This side plate joins an exoskeleton's ankle to its sole. Datum: ankle axis on the outer face; X forward, Y up; angles anticlockwise from X.

- Axis: bush, 14 mm outside, 8 long.
- (-2.8, 22.8): 8 mm stop pin, 1.3 kN, standing 6 mm out behind.
- Radius 19, at 186 and 330 degrees: 5 mm pawl pins, 2.2 kN, standing 6 mm out.
- M3 screws pass through at radius 20 (13, 143 degrees) and 28.5 (240, 276), into a ring outside. The first two have sunk heads, as the shank link turns 1 mm behind the plate; the other two also hold the heel's sole block, behind.
- (85, -31.5), (100, -31.5): M3, sole block behind. (94.5, -37): M5, strap clip.
- Radius 17.3, 48 degrees: 2.8 mm spring, sunk 0.9.
- A 4 mm trigger slides 5.2 mm upwards on a line 12 degrees back from straight down, 2.9 mm inside the outer face. Its T-shaped yoke, 15 wide and 5.1 thick, starts 16 to 25 mm below the axis. A collar needs a square seat 35.5 mm down.

The ground is at Y = -46. Wet use; 200 a year; keep it light.

The pins set the thickness. They stand free at one end, so they need a long seat, and an 8 mm plate of aluminium 7075-T6 grips them over its whole depth. The stop pin then bears with 1,300 / (8 × 8) = 20 MPa on average, and a pawl pin with 2,200 / (5 × 8) = 55 MPa. The pawl's load acts about 4 mm in front of the plate, at the middle of the tooth it catches. The lead-in and the pin's own bevel leave 7.1 mm of seat, whose middle lies 8 mm from that load. This raises the pressure at the seat's mouth to about 2,200 / (5 × 7.1) × (1 + 6 × 8 / 7.1) = 481 MPa. That is only just below the alloy's yield strength of about 500 MPa, but the wall of a hole bears about 1.4 times as much before it gives. The outline is laser-cut; seats and pockets are milled. The plate is then anodised against the wet.

Round the ankle the plate is a disc of 33.5 mm radius. From there two struts run forward round a large window to the sole block and clip. To save mass, the upper strut is thinned to 5 mm from behind, and curved recesses in the back leave 2 mm.

The yoke runs in a pocket 5.4 mm deep, which leaves a 2.6 mm floor and is long enough for the 5.2 mm stroke. The trigger's 4.1 mm bore is drilled and reamed from the lower edge. That edge slopes by 12 degrees, so it lies square to the trigger and seats the collar. The bore leaves 0.85 mm of metal to the outer face. The 0.8 mm bevel would cut this to 0.05 mm at the mouth, so the bevel on the outer face is left off for 6 mm to each side of the bore's axis.

The model, in build123d:

```python
"""Foot bracket."""

import math
from build123d import *

EDGE, LEAD_IN = 0.8, 0.4  # the bevel round the plate and its window, and at the mouth of every seat
STRUT_T = 8
CLEAR = {3: 3.4, 4: 4.5, 5: 5.5}
SUNK_HEAD = 2.24  # ISO 10642 head, in diameters
PRESS = 0.02  # the seat of an m6 dowel is reamed so much under size
DETENT_BALL = 3
DETENT_BORE = 3.1
DETENT_SEAT = (1.5, 2.8)
DETENT_SPRING = (2.8, 0.4, 6, 8, 7)  # a coil spring: outside, wire, fitted length, free length, active coils
HEEL_SCREWS = (28.5, (252, 288))
ANKLE_BUSH = (12, 14)
ANKLE_STOP_D = 8
ANKLE_STOP_R = 23
ANKLE_STOP_ANGLE = 97
CLUTCH_LEAN = -12
PAWL_PIVOT_R = 19
PAWL_PIVOT_ANGLES = (198, 342)
PAWL_PIN = (5, 14)
PAWL_LIFT = 6.5
STUD_D = 2
STUD_AT = (4, -18)
YOKE = (15, 2.5, 5.4)
YOKE_DEPTH = 5.4
YOKE_FOOT = -25
TRIGGER_TRAVEL = 5.2
TRIGGER_BORE = 4.1
TRIGGER_Z = -2.9
TRIGGER_SQUARE = 6  # so far to each side of the trigger's axis the outer face has no bevel
ANKLE_RIM_SCREWS = (20, (25, 155))
DIAL_Z = 7.3
DIAL_DETENT = (17.3, 60)
FOOT_EDGE = [(0, 0, 33.5, 1), (-19.5, -32.1, 14), (4, -37.1, 20), (56, -31, 60), (79, -33, 8), (81, -43, 2), (106, -43.5, 3), (108, -30, 3), (93, -25, 3), (101, 0.5, 4),
             (14.6, 38.7, 100), (-13, 48, 3), (-20, 30, 8)]
FOOT_WINDOWS = [[(33.5, 21.5, 6), (37.5, -9, 12), (47, -14.5, 25), (85, -22, 3), (91, -2.5, 3)]]
FOOT_POCKETS = [[(18, -30, 1.6), (34, -27.5, 1.6), (33, -13, 1.6)], [(36.5, -27, 1.6), (58, -26.8, 1.6), (72, -22.5, 1.6), (36, -14.5, 1.6)]]
FOOT_POCKET_DEPTH, FOOT_PEEPS, FOOT_PEEP_D = 4, [(-12, 35), (3, 35.5)], 3
FOOT_RECESSES, FOOT_RECESS_DEPTH = [(27.5, -12, 70, 7), (27.5, 124, 205, 7), (16.5, 42, 66, 8)], 6  # curved slots in its back
FOOT_RELIEF, FOOT_RELIEF_DEPTH = (35, 115, -11, 45, 7), 3  # its upper strut is thinned from behind
CLIP_SCREW = (94.5, -37)
MIDFOOT_SCREWS = [(85, -31.5), (100, -31.5)]
FLIP = Rot(180, 0, 0)


def polar(r, angle, x=0, y=0):
    return x + r * math.cos(math.radians(angle)), y + r * math.sin(math.radians(angle))


def turned(point, angle, about=(0, 0)):
    dx, dy = point[0] - about[0], point[1] - about[1]
    return polar(math.hypot(dx, dy), math.degrees(math.atan2(dy, dx)) + angle, *about)


def tangent(a, b):
    """The straight from one corner or drum to the next: start, end and heading."""
    ra, rb = (n[2] * n[3] if len(n) > 3 else 0 for n in (a, b))
    heading = math.degrees(math.atan2(b[1] - a[1], b[0] - a[0]) - math.asin((rb - ra) / math.dist(a[:2], b[:2])))
    return polar(ra, heading - 90, *a[:2]), polar(rb, heading - 90, *b[:2]), heading


def course(nodes, closed=True):
    """The straights and arcs of an outline, each as (start, end, centre or None, degrees turned)."""
    runs = [list(tangent(a, b)) for a, b in zip(nodes, nodes[1:] + nodes[:closed])]
    arcs = []
    for before, node, after in zip(runs, nodes[1:] + nodes[:1], runs[1:] + runs[:closed]):
        turn = (after[2] - before[2] + 180) % 360 - 180
        if len(node) > 3:
            arcs.append((node[:2], turn * node[3] % 360 * node[3]))
        else:
            reach = node[2] * math.tan(math.radians(abs(turn) / 2))
            before[1], after[0] = polar(-reach, before[2], *node[:2]), polar(reach, after[2], *node[:2])
            arcs.append((polar(math.copysign(node[2], turn), before[2] + 90, *before[1]), turn))
    steps = []
    for k, run in enumerate(runs):
        steps.append((run[0], run[1], None, 0))
        if k < len(arcs) and math.dist(run[1], arcs[k][0]) > 0:
            steps.append((run[1], runs[(k + 1) % len(runs)][0], *arcs[k]))
    return steps


def beside(steps, left):
    """The same course, that far to its left."""
    def moved(point, start, end, centre, turn):
        if not centre:
            return polar(left, math.degrees(math.atan2(end[1] - start[1], end[0] - start[0])) + 90, *point)
        share = 1 - left * math.copysign(1, turn) / math.dist(point, centre)
        return tuple(c + (p - c) * share for p, c in zip(point, centre))
    return [(moved(s[0], *s), moved(s[1], *s), *s[2:]) for s in steps]


def drawn(steps):
    return [Edge.make_three_point_arc(a, turned(a, turn / 2, centre), b) if centre else Edge.make_line(a, b) for a, b, centre, turn in steps]


def outline(nodes, inset=0):
    return Face(Wire(drawn(beside(course(nodes), inset))))


def arc_slot(r, start, end, width, x=0, y=0):
    """The course round a curved slot whose end centres lie at those angles."""
    outer, inner, centre = r + width / 2, r - width / 2, (x, y)
    return [(polar(outer, start, x, y), polar(outer, end, x, y), centre, end - start), (polar(outer, end, x, y), polar(inner, end, x, y), polar(r, end, x, y), 180),
            (polar(inner, end, x, y), polar(inner, start, x, y), centre, start - end), (polar(inner, start, x, y), polar(outer, start, x, y), polar(r, start, x, y), 180)]


def oblong(x0, x1, y0, y1, r):
    return [(x0, y0, r), (x1, y0, r), (x1, y1, r), (x0, y1, r)]


def pad(shape, z0, z1, mode=Mode.ADD, at=Location()):
    face = shape if isinstance(shape, (Face, Sketch)) else Face(Wire(drawn(shape))) if isinstance(shape[0][0], tuple) else outline(shape)
    extrude(at * Pos(0, 0, z0) * face, amount=z1 - z0, dir=Plane(at).z_dir, mode=mode)


def pocket(shape, z0, z1, at=Location()):
    pad(shape, z0, z1, Mode.SUBTRACT, at)


def posts(points, d, z0, z1, mode=Mode.ADD, at=Location()):
    with Locations(*[at * Pos(x, y, (z0 + z1) / 2) for x, y in points]):
        Cylinder(d / 2, abs(z1 - z0), mode=mode)


def holes(points, d, z0, z1, at=Location()):
    posts(points, d, z0, z1, Mode.SUBTRACT, at)


def countersinks(points, size, face, way, at=Location()):
    """For ISO 10642 heads, in the face at that height, which looks up (way 1) or down (-1)."""
    r = SUNK_HEAD * size / 2
    with Locations(*[at * Pos(x, y, face) * Rot(90 + 90 * way, 0, 0) for x, y in points]):
        Cone(r, size / 2, r - size / 2, align=(Align.CENTER, Align.CENTER, Align.MIN), mode=Mode.SUBTRACT)


def seats(points, d, depth, at=Location()):
    """Bores for a bearing, bush or dowel in a plate's outer face, each with its lead-in."""
    holes(points, d, 0, -depth, at)
    with Locations(*[at * Pos(x, y) * FLIP for x, y in points]):
        Cone(d / 2 + LEAD_IN, d / 2, LEAD_IN, align=(Align.CENTER, Align.CENTER, Align.MIN), mode=Mode.SUBTRACT)


def plate(edge, windows, thickness):
    """A windowed plate below Z = 0, bevelled on both faces."""
    with BuildPart() as blank:
        pad(edge, -thickness, 0)
        for window in windows:
            pocket(window, -thickness, 0)
        faces = blank.faces().sort_by(Axis.Z)
        chamfer(faces[0].edges() + faces[-1].edges(), EDGE)
    return blank.part


CENTRE = [(0, 0)]
BALL_STANDS = DETENT_BALL / math.sqrt(2) - DETENT_SEAT[1] / 2  # a seated ball's centre, over the face
ANKLE_STOP = polar(ANKLE_STOP_R, ANKLE_STOP_ANGLE)
PAWL_PIVOTS = [polar(PAWL_PIVOT_R, a) for a in PAWL_PIVOT_ANGLES]
STUDS = [(-STUD_AT[0], STUD_AT[1]), STUD_AT]
LIFTED_STUD = turned(STUDS[1], PAWL_LIFT, PAWL_PIVOTS[1])
YOKE_UNDER = LIFTED_STUD[1] + STUD_D / 2
YOKE_POCKET = oblong(-YOKE[0] / 2 - 0.2, YOKE[0] / 2 + 0.2, YOKE_FOOT, YOKE_UNDER + YOKE[1] + TRIGGER_TRAVEL, 1.3)
FROM_BELOW = Rot(90, 0, 0)  # its Z points down the limb, and its Y outward
RIM_SCREWS = [polar(ANKLE_RIM_SCREWS[0], a) for a in ANKLE_RIM_SCREWS[1]]
BLOCK_SCREWS = [polar(HEEL_SCREWS[0], a) for a in HEEL_SCREWS[1]]
DIAL_BALL_Z = DIAL_Z - BALL_STANDS
DIAL_SPRING_Z = DIAL_BALL_Z - DETENT_BALL / 2 - DETENT_SPRING[2]
CLUTCH = Rot(0, 0, CLUTCH_LEAN)

with BuildPart() as bracket:
    add(plate(FOOT_EDGE, FOOT_WINDOWS, STRUT_T))
    # Fills the bevel at the mouth of the trigger's bore, which lies close under the outer face
    pad((outline(FOOT_EDGE) & CLUTCH * outline(oblong(-TRIGGER_SQUARE, TRIGGER_SQUARE, -40, -30, 0))).face(), -EDGE, 0)
    for recess in FOOT_POCKETS:
        pocket(recess, -FOOT_POCKET_DEPTH, 0)
    for recess in FOOT_RECESSES:
        pocket(arc_slot(*recess), -STRUT_T, FOOT_RECESS_DEPTH - STRUT_T)
    pocket(oblong(*FOOT_RELIEF), -STRUT_T, FOOT_RELIEF_DEPTH - STRUT_T)
    seats(CENTRE, ANKLE_BUSH[1], STRUT_T)
    seats([ANKLE_STOP], ANKLE_STOP_D - PRESS, STRUT_T)
    holes(FOOT_PEEPS, FOOT_PEEP_D, 0, -STRUT_T)
    holes(MIDFOOT_SCREWS, 3, 0, -STRUT_T)
    holes([CLIP_SCREW], 5, 0, -STRUT_T)
    seats(PAWL_PIVOTS, PAWL_PIN[0] - PRESS, STRUT_T, CLUTCH)
    holes(RIM_SCREWS + BLOCK_SCREWS, CLEAR[3], 0, -STRUT_T, CLUTCH)
    countersinks(RIM_SCREWS, 3, -STRUT_T, -1, CLUTCH)
    holes([polar(*DIAL_DETENT)], DETENT_BORE, 0, DIAL_SPRING_Z, CLUTCH)
    pocket(YOKE_POCKET, -YOKE_DEPTH, 0, CLUTCH)
    holes([(0, TRIGGER_Z)], TRIGGER_BORE, -YOKE_FOOT - 1, 40, CLUTCH * FROM_BELOW)

result = bracket.part
```
